Please design the jaw of a folding needle-nose pliers. Two identical jaws cross, one turned over, on a 7 mm rivet with flush 90° heads 8.4 across.

Datum: rivet centre, x to the tip, nose on +y, tang on -y.
- Handle pin: 4.96 mm, at (-14.8, -9.6). The handle's channel is 8.7 wide, with a 0.3 washer each side.
- The open handle runs back, splayed 8° outward. Its floor end, 2.5 ahead of the pin and 7.8 to 8.8 inward, pushes on the jaw with 3.4 kN.
- A leaf spring presses toward the pin, 5 mm from it, to hold the handle open and folded, 172° apart.
- Cutter insert: 2.6 thick, edge in the sliding plane from x = 10 to 21, back at y = 7, M2.5 screw at (13.4, 4.4). It pushes back with 3.4 kN.

The tips must part 24 mm, and grip nuts and small things. Folded, the limits are x = 54, and y = 14, falling to 8.5 from x = 28, 7 from x = 36 and 6.4 from x = 45, where the handle's tools lie. The handle's back edge leaves room for a nose 6.4 thick at x = 38, falling to 3.4 at x = 50. Used in rain. 100,000 a year.

The shape has a half lap, a cam and a tapered nose, so it is investment cast in 420 stainless. The lap and cutter pocket are milled, and the jaw is hardened to 48 HRC and ground on its sides and pivot eye.

At 8 mm thick it fits the channel with its washers. The lap leaves each hub 4 mm thick and 19 mm across. The pocket's back wall takes the cut: 3.4 kN on about 6 x 2.6 mm is some 215 MPa, so the screw only retains the insert.

The tang's shoulder meets the handle floor. Beside it lie two flats, 5 mm from the pin, for the spring. Each is turned 5°, so that the spring presses the handle home.

The tips lie 50 mm out, and the lap's shoulder stops the jaws at 32°, which parts them 27.6 mm. The nose thins to 2.4 mm. Its fine teeth stand back 0.2 mm at the root, so the tips meet first. A deeper toothed recess behind them takes nuts.

The part in CadQuery (millimetres):

```python
"""Jaw."""

import cadquery as cq
from math import cos, radians, sin, sqrt, tan


def turned(point, angle, about=(0, 0)):
    x, y, a = point[0] - about[0], point[1] - about[1], radians(angle)
    return about[0] + x * cos(a) - y * sin(a), about[1] + x * sin(a) + y * cos(a)


def between(a, b, share):
    return a[0] + share * (b[0] - a[0]), a[1] + share * (b[1] - a[1])


def flipped(corners):
    return [(x, -y, *r) for x, y, *r in corners]


JAW_T = 8
EYE_D = 5
FLOOR_FROM = -2.5
FLOOR_Y = 8.8
CAM_R, CAM_FLAT, CAM_BIAS = 6.1, 5, 5  # a flat for the open handle and one for the folded, each turned so that the spring presses the handle home
OPENING, SPLAY, PIVOT, NECK = 32, 8, (-14.8, -9.6), (3.5, -10.8)
FOLD, CAM_ARM = 180 - SPLAY, sqrt(CAM_R**2 - CAM_FLAT**2)
HUB_R, CHEEK_Y, THROAT, TAPER_FROM, NOSE_FROM, TIP, TIP_T, JAW_CHAMFER = 9.5, 12.5, 1.3, 12, 32.5, 50, 2.4, 0.5
NOSE_BACK = [(TIP, 0), (TIP, 1.9), (35, 7.2, 6), (24, 8.7, 28), (16, CHEEK_Y)]
NUT_FROM, NUT_PITCH, NUT_DEPTHS, NUT_TOOTH, GRIP_PITCH, GRIP_TEETH, GRIP_DEPTH = 21.8, 2.2, (2.6, 2.9, 2.6, 1.9, 1), 0.9, 1.2, 13, 0.3
TOE = 0.2  # the nose's root stands back, so that the tips meet first
CAM_FROM, CAM_TO = turned((CAM_ARM, CAM_FLAT), CAM_BIAS), turned((-CAM_ARM, CAM_FLAT), -FOLD - CAM_BIAS)
JAW_TANG = [(FLOOR_FROM, FLOOR_Y, 0.3), (FLOOR_FROM, CAM_FLAT / cos(radians(CAM_BIAS)) + FLOOR_FROM * tan(radians(CAM_BIAS)), 0.3), (*CAM_FROM, 0.5), (5.85, 3.65, 5.7), (6.3, -2.8, 5.7), (*CAM_TO, 0.5),
            (*turned((CAM_ARM, CAM_FLAT), -FOLD - CAM_BIAS), 3)]  # as it lies in the open handle; its shoulder meets the handle's floor
RIVET_D, RIVET_HEAD, RIVET_PLAY = 7, 8.4, 0.1
CUTTER_BACK = 7
CUTTER_SCREW = (13.4, 4.4)
CUTTER_THREAD = 2.5
CUTTER_LAP = 0.3
CUTTER = [(10, -CUTTER_LAP), (21, -CUTTER_LAP), (21, 2, 0.4), (18.6, 3.3, 1), (18, CUTTER_BACK, 1.6), (10, CUTTER_BACK, 0.4)]


def outline(sketch, corners):
    """A closed outline on the workplane; a corner's third number is its radius."""
    points = [cq.Vector(*c[:2]) for c in corners]
    for k, corner in enumerate(points):
        radius = corners[k][2] if len(corners[k]) > 2 else 0
        start = corner
        if radius:
            back = (points[k - 1] - corner).normalized()
            ahead = (points[(k + 1) % len(points)] - corner).normalized()
            half = back.getAngle(ahead) / 2
            start = corner + back * (radius / tan(half))
            middle = corner + (back + ahead).normalized() * (radius / sin(half) - radius)
            end = corner + ahead * (radius / tan(half))
        sketch = sketch.lineTo(start.x, start.y) if k else sketch.moveTo(start.x, start.y)
        if radius:
            sketch = sketch.threePointArc((middle.x, middle.y), (end.x, end.y))
    return sketch.close()


TANG_IN_JAW = [(*turned((PIVOT[0] - x, PIVOT[1] + y), SPLAY, PIVOT), r) for x, y, r in JAW_TANG]


def on_shoulder(y):
    """A point of the shoulder that the other jaw's neck meets when the pliers are wide open."""
    a, b = (turned(corner, -OPENING) for corner in flipped([NECK, TANG_IN_JAW[-1]]))
    return between(a, b, (y - a[1]) / (b[1] - a[1]))


def lap():
    """The room for the other jaw's hub, and the pocket whose walls back the cutter."""
    pocket = [on_shoulder(15), (-12, 15), (-12, 0), (-8, -5.6), (-2.3, -15), (24, -15), between(CUTTER[3], CUTTER[2], 2), *CUTTER[3:5], on_shoulder(CUTTER_BACK)]
    room = cq.Workplane("XY").circle(HUB_R + 0.3).extrude(-JAW_T)
    return room.union(outline(cq.Workplane("XY"), pocket).extrude(-JAW_T))


def jaw_body():
    nut_teeth = [p for k, y in enumerate(NUT_DEPTHS, 1) for p in ((NUT_FROM + NUT_PITCH * (k - 0.55), y), (NUT_FROM + NUT_PITCH * (k - 0.1), y - NUT_TOOTH))][:-1]
    grip_teeth = [(NOSE_FROM + GRIP_PITCH * (k + step / 3), GRIP_DEPTH * (step == 0) + TOE * (1 - k / GRIP_TEETH)) for k in range(1, GRIP_TEETH + 1) for step in (-1, 0, 1)]
    side_view = [(-25, JAW_T / 2), (TAPER_FROM, JAW_T / 2), (TIP, TIP_T / 2)]
    nose = [(0, THROAT), (NUT_FROM, THROAT), *nut_teeth, (NOSE_FROM, TOE), *grip_teeth, *NOSE_BACK, on_shoulder(CHEEK_Y), turned((HUB_R - 0.05, 0), 113)]
    tang = [(0, -1.5), *TANG_IN_JAW, (*NECK, 1), turned((HUB_R - 0.05, 0), -34)]
    bottom = (0, 0, -JAW_T / 2)
    return (
        cq.Workplane("XY", origin=bottom)
        .circle(HUB_R)
        .extrude(JAW_T)
        .union(outline(cq.Workplane("XY", origin=bottom), nose).extrude(JAW_T))
        .union(outline(cq.Workplane("XY", origin=bottom), tang).extrude(JAW_T))
        .intersect(cq.Workplane("XZ", origin=(0, 20, 0)).polyline(side_view + flipped(side_view)[::-1]).close().extrude(40))
        .edges()
        .filter(lambda e: e.Center().x > NOSE_BACK[-1][0] and e.Center().y > max(NUT_DEPTHS) and abs(e.Center().z) > 1)
        .chamfer(JAW_CHAMFER)
    )


result = (
    jaw_body()
    .cut(lap())
    .copyWorkplane(cq.Workplane("XY", origin=(0, 0, JAW_T / 2)))
    .pushPoints([(0, 0)])
    .cskHole(RIVET_D + RIVET_PLAY, RIVET_HEAD + RIVET_PLAY, 90)
    .pushPoints([PIVOT])
    .hole(EYE_D)
    .pushPoints([CUTTER_SCREW])
    .hole(CUTTER_THREAD)
)
```
